While a welded pipe joint cools, the pump stands still and a poppet valve traps up to 90 bar in the closing line for 60 minutes. We need the ring that this poppet shuts on.

It sits in an aluminium block, in a 14 H6 bore 8 mm deep. The bore's flat floor has a 10 mm hole in its middle. The sealing edge must lie 8 mm above that floor. The poppet comes down on it with a hardened 90° cone, which narrows from 10 to 4 mm.

To open the valve, a 4 mm pin rises through the ring. The 10 mm piston behind the pin must lift the poppet with no more than 35 bar, against 90 bar and a 3.4 N spring. Grade 46 oil at up to 60 °C then flows past the pin at 3.4 L/min, and should stay below 5 m/s. We build 1,200 a year.

Two demands fix the hole at 6 mm. The trapped 90 bar holds the poppet with 254 N (9 N/mm² × 28.3 mm²), so the piston needs 33 bar (257 N / 78.5 mm²). A 7 mm hole would need 45 bar. Round the 4 mm pin, 15.7 mm² stay free and the oil runs at 3.6 m/s. In a 5 mm hole it would reach 8 m/s.

The ring is turned from 42CrMo4, hardened and ground. The cone seals on a line, so the upper edge of the hole is left sharp, and it must be hard to stay so.

The outside measures 14.04 mm, for a press fit that also seals. At 60 °C the aluminium bore outgrows the steel by about 0.007 mm, which the 0.04 mm of grip covers. Trapped pressure pushes the ring onto its floor as well. A slim taper, 0.3 mm over 0.8 mm, starts it straight in the bore.

CAD program (build123d, mm):

```python
"""Check seat."""

from build123d import *

SEAT_L = 8
CHECK_SEAT_D = 14
CHECK_ORIFICE = 6


def section(*points, plane=Plane.XZ):
    """A closed outline; as (r, z) on XZ it is revolved about Z."""
    return plane * Face(Wire.make_polygon([Vector(p) for p in points]))


SEAT_GRIP = 0.04  # 0.025 at the least, in an H6 bore
d = CHECK_SEAT_D
hole = CHECK_ORIFICE

r = (d + SEAT_GRIP) / 2
with BuildPart() as part:
    revolve(section((hole / 2, 0), (r - 0.3, 0), (r, 0.8), (r, SEAT_L), (hole / 2, SEAT_L)), Axis.Z)

result = part.part
```
